This housing runs from a rover arm's elbow to its wrist. Datum: the elbow's axis, x; z runs to the wrist.

- Elbow servo, 45.2 x 24.7 x 29: output on the axis, face at x = -17.5, case from z = -10.1 to 35.1. M2 threads 5.5 deep at z = 11 and 31, y = ±10; a 20 mm horn in front.
- Arm plates: inner faces at x = ±21.5, ends rounded 30 mm from the axis. On the axis an 18 mm boss of the +x plate reaches in to x = 12, with the bearing for the elbow servo's rear stub. A bridge between the plates passes 45 mm from the axis.
- Wrist servo, 22.8 x 12.2: output on the z axis, ears resting at z = 60 with holes at x = -19.2 and 8.6, case down to z = 44.
- Wrist cover: 56 mm across, seated at z = 68.5, with M3 threads at y = ±23.5. Its bearing holds the hand; the wrist servo only turns it.

A 2.8 mm cable with its plug must reach each servo. The elbow carries 0.45 N m, 1.4 on a bump. Two a year.

Both servos and the cover's seat share one PETG print, so elbow and wrist axes stay square without adjustment.

The elbow end is a block 42 x 40, 0.5 mm clear of each plate. Its tail corner is 34 mm from the axis, inside the bridge's 45. The servo enters from the side against a 3.5 mm wall, recessed to 1.5 under the M2 heads. Behind it the pocket stays open for the plate's boss, which it clears by 1.4 mm.

From z = 39.5 a 56 mm drum with a 2.5 wall matches the cover. Two tubes in it guide long M3 screws up to the cover's threads, so their heads stay outside, beside the block. Two posts hold the wrist servo's ears, with 1.9 mm pilot holes for tapping screws.

A passage 10 mm wide leads from the elbow pocket into the drum, and a notch in the side lets the cables in, plugs and all. It prints standing on its tail, with support under the drum's overhang, in the notch and under the servo pocket's roof: that is 25 mm across, and a sag would use up the servo's 0.3 mm of play.

CAD program (build123d, mm):

```python
"""Forearm. Origin on the elbow's axis, z toward the wrist."""

import math
from build123d import *

PLATE_X = 21.5
ELBOW_W, ELBOW_H, ELBOW_TAIL = 42, 40, 28
FORE_D = 56
FORE_WALL = 2.5
DRUM_AT = 39.5
DOME_AT = 68.5
DOME_SCREW_R = 23.5
SERVO_L = 45.2
SERVO_W = 24.7
SERVO_H = 29
SERVO_AX = 10.1
SERVO_HOLES = [(x, y) for x in (-11, -31) for y in (-10, 10)]
HORN_D = 20
HORN_TOP = 4
MICRO_HOLES = (-19.2, 8.6)
EAR_PILOT = 1.9
EAR_DEEP = 8
WRIST_SERVO_AT = 60
X, Y, Z = Vector(1, 0, 0), Vector(0, 1, 0), Vector(0, 0, 1)
UP = (Align.CENTER, Align.CENTER, Align.MIN)
CUT = Mode.SUBTRACT
POCKET = (-SERVO_AX - 0.3, SERVO_L - SERVO_AX + 0.3, SERVO_W / 2 + 0.3)  # a bus servo's pocket: from, to, half width
ELBOW_SERVO_X = HORN_TOP - PLATE_X


def block(xs, ys, zs, mode=Mode.ADD):
    with Locations((sum(xs) / 2, sum(ys) / 2, sum(zs) / 2)):
        Box(abs(xs[1] - xs[0]), abs(ys[1] - ys[0]), abs(zs[1] - zs[0]), mode=mode)


def rod(d, start, way, length, mode=Mode.ADD):
    with Locations(Plane(start, z_dir=way)):
        Cylinder(d / 2, length, align=UP, mode=mode)


def turned(outline, mode=Mode.ADD, at=Plane.XY):
    """Revolves (radius, z) points about z."""
    with BuildSketch(Plane(at.origin, x_dir=at.x_dir, z_dir=-at.y_dir)) as half:
        Polygon(*outline, align=None)
    revolve(half.sketch, Axis(at.origin, at.z_dir), mode=mode)


def servo_seat(face, outer, along, across):
    """Pocket, horn hole and screw holes for a bus servo whose output looks along -x; its long end lies along the first vector."""
    seat = Plane((face, 0, 0), x_dir=along, z_dir=X)
    with BuildSketch(seat) as pocket:
        with Locations(((POCKET[0] + POCKET[1]) / 2, 0)):
            Rectangle(POCKET[1] - POCKET[0], 2 * POCKET[2])
    extrude(pocket.sketch, 2 * PLATE_X, mode=CUT)
    rod(HORN_D + 1.2, (face, 0, 0), -X, face - outer, CUT)
    for a, b in SERVO_HOLES:
        spot = X * outer - along * a + across * b
        rod(2.4, spot, X, face - outer, CUT)
        rod(4.4, spot, X, 2, CUT)


half, inside = ELBOW_W / 2, FORE_D / 2 - FORE_WALL
with BuildPart() as arm:
    block((-half, half), (-ELBOW_H / 2, ELBOW_H / 2), (-ELBOW_TAIL, DRUM_AT))
    turned([(0, DRUM_AT), (FORE_D / 2, DRUM_AT), (FORE_D / 2, DOME_AT - 0.3), (FORE_D / 2 - 0.3, DOME_AT), (inside, DOME_AT), (inside, DRUM_AT + 3), (0, DRUM_AT + 3)])
    for y in (-DOME_SCREW_R, DOME_SCREW_R):
        rod(7.6, (0, y, DRUM_AT), Z, DOME_AT - DRUM_AT)
        block((-3.8, 3.8), (y, math.copysign(inside, y)), (DRUM_AT, DOME_AT))
        rod(3.4, (0, y, DRUM_AT), Z, DOME_AT - DRUM_AT, CUT)
    for x in MICRO_HOLES:  # posts under the wrist servo's ears
        out = math.copysign(1, x)
        block((x - 2.2 * out, x + 3.2 * out), (-4, 4), (DRUM_AT, WRIST_SERVO_AT))
        rod(EAR_PILOT, (x, 0, WRIST_SERVO_AT), -Z, EAR_DEEP, CUT)
    servo_seat(ELBOW_SERVO_X, -half, Z, Y)
    block((ELBOW_SERVO_X + SERVO_H + 1, 19), (1, 11), (POCKET[1], DRUM_AT + 3), CUT)  # cable ways, wide enough for a plug
    block((half - 5, half), (-ELBOW_H / 2, 0), (0, 22), CUT)

result = arm.part
```
